A pull-cord chopper needs a reel that turns the pull into rotation and houses the spring that rewinds it. Heights are from the bowl's rim.

- It turns on a fixed post, 9.8 mm across at 18.5 mm and 10.1 mm at 32 mm. A stop above it is at 32.25 mm.
- Cord: 1.6 mm, leaving at height 26.3. A 480 mm pull must give at least 4.5 turns. Nine turns are wound on at assembly, and a knot anchors the end.
- Above 21 mm a fixed wall surrounds it at 17.6 mm radius, narrowing to 17.5 mm at 32 mm.
- A spiral spring, 6 mm wide and 43.8 mm across, lies between 12.25 and 18.25 mm. Its outer hook needs a hold.
- A disc closes the spring's room from 10.1 to 12.1 mm. It is 43.7 mm across, stepped to 42.7 mm for its lowest 0.75 mm, with two opposite keys 6 mm wide. It must turn with the reel and stay in without tools or screws.
- Pull up to 60 N; 500,000 a year.

Winding at 14 mm radius, 480 mm of cord gives 480 / (2π × 14) = 5.5 turns. The groove is 9.6 mm wide, so six turns lie side by side. The nine turns of assembly make two layers, 3.2 mm high, under a flange 3.8 mm high. That flange has 17 mm radius and clears the fixed wall by 0.5 mm. A 2.2 mm hole in the drum takes the cord, with the knot behind it.

Below the groove is the spring's barrel, 44 mm inside with a 1.8 mm wall. Slots cut from its mouth form two clips, each 5 mm wide, whose barbs hold the disc's step by 0.35 mm. The wider slot beside either clip takes the spring's hook. Two notches drive the disc's keys.

Acetal runs on the post without oil and lets the clips flex. Two split slides mould the groove; once they have gone, the clips can spring off the core. Two holes in the web drain water.

The model, in FreeCAD:

```python
"""Reel."""

from math import asin, degrees, radians, sin, tan
import FreeCAD as App
import Part
from FreeCAD import Vector

play = 0.15
draft = 0.6
plate_t = 2
weep_d = 2.4
wall = 1.8
post_r = 4.75
post_z = 2.5
slot_w = 1.8
slot_y = -1.3
bearing_z = (-1, 3.5)
pawl_t = 4
keys, key_w, clip_w, clip_bite, slit_w = 2, 6, 5, 0.35, 1.2  # between reel and spring cover
strip_w = 6
barrel_r = 22
flange_r = 17
spool_w = 9.6
cord_d = 1.6
wound_r = 14
cord_hole_d = 2.2


def lean(height, angle=draft):
    return height * tan(radians(angle))


wheel_z = bearing_z[1]
pawl_z = wheel_z + plate_t + play
cover_z = pawl_z + pawl_t + 3 * play
spring_z = cover_z + plate_t + play
web_z = spring_z + strip_w + 2 * play
spool_z = web_z + wall
reel_top = spool_z + spool_w + wall
drum_r = wound_r - cord_d / 2
origin, axis = Vector(0, 0, 0), Vector(0, 0, 1)


def post_at(z):
    """Outside radius of the reel post at height z."""
    return post_r + lean(z - post_z)


def outline(*corners):
    """A closed face through corners (x, z) or (x, z, fillet radius), the last one sharp."""
    points = [Vector(c[0], 0, c[1]) for c in corners]
    edges = []
    last = points[-1]
    for i, corner in enumerate(corners):
        point = points[i]
        if len(corner) == 2:
            edges.append(Part.LineSegment(last, point).toShape())
            last = point
            continue
        radius = corner[2]
        before = (points[i - 1] - point).normalize()
        after = (points[i + 1] - point).normalize()
        half = before.getAngle(after) / 2
        first = point + before * (radius / tan(half))
        middle = point + (before + after).normalize() * (radius / sin(half) - radius)
        edges.append(Part.LineSegment(last, first).toShape())
        last = point + after * (radius / tan(half))
        edges.append(Part.Arc(first, middle, last).toShape())
    return Part.Face(Part.Wire(edges))


def slot(y, width):
    """A slot through the barrel wall at y, widening towards the cover."""
    x, upper, lower = barrel_r - 4, web_z - play, cover_z - play
    narrow = width / 2
    wide = narrow + lean(upper - lower)
    profile = Part.makePolygon([
        Vector(x, y - narrow, upper), Vector(x, y + narrow, upper),
        Vector(x, y + wide, lower), Vector(x, y - wide, lower),
        Vector(x, y - narrow, upper)])
    return Part.Face(profile).extrude(Vector(8, 0, 0))


# Cord groove above, spring barrel below, and weep holes in the web between them
outer, hub, top = barrel_r + wall, post_at(web_z) + play, spool_z + spool_w
rise, slit_y = reel_top - spool_z, (slot_w + slit_w) / 2 + clip_w - slot_y
start, end = (degrees(asin(y / barrel_r)) for y in (-slot_y, slit_y))
barb = outline(
    (barrel_r + 0.2, cover_z), (barrel_r + 0.2, cover_z + 1), (barrel_r - play - clip_bite, cover_z + 0.7)
).revolve(origin, axis, end - start).rotated(origin, axis, start)
reel = outline(
    (hub, web_z), (barrel_r, web_z, 0.2), (barrel_r + lean(web_z - cover_z), cover_z), (outer, cover_z), (outer, spool_z - 0.2, 0.5),
    (drum_r, spool_z, 0.4), (drum_r, top, 0.4), (flange_r, top + 0.1, 0.5), (flange_r, reel_top), (drum_r - wall + lean(rise), reel_top), (drum_r - wall, spool_z, 0.5),
    (hub + wall + 0.2, spool_z, 0.5), (hub + wall + 0.2 - lean(rise), reel_top), (post_at(reel_top) + play, reel_top)
).revolve(origin, axis, 360)

key = Part.makeBox(key_w + 2 * play, 4, plate_t, Vector(-key_w / 2 - play, barrel_r - 1, cover_z))
for i in range(keys):
    reel = reel.cut(key.rotated(origin, axis, i * 360 / keys))

# two barbed clips hold the cover; the wider slot beside either takes the spring's outer hook
slots = [slot(-slot_y, slot_w), slot(slit_y, slit_w)]
for i in range(keys):
    turn = i * 360 / keys
    reel = reel.fuse(barb.rotated(origin, axis, turn))
    for gap in slots:
        reel = reel.cut(gap.rotated(origin, axis, turn))

weep_y = (hub + drum_r) / 2
for y in (weep_y, -weep_y):
    reel = reel.cut(Part.makeCylinder(weep_d / 2, wall, Vector(0, y, web_z)))

# the cord's hole through the drum; the knot lies behind it
reel = reel.cut(Part.makeCylinder(
    cord_hole_d / 2, wall + 2, Vector(wall + 1 - drum_r, 0, spool_z + 2), Vector(-1, 0, 0)))

result = reel.removeSplitter()
Part.show(result)
```
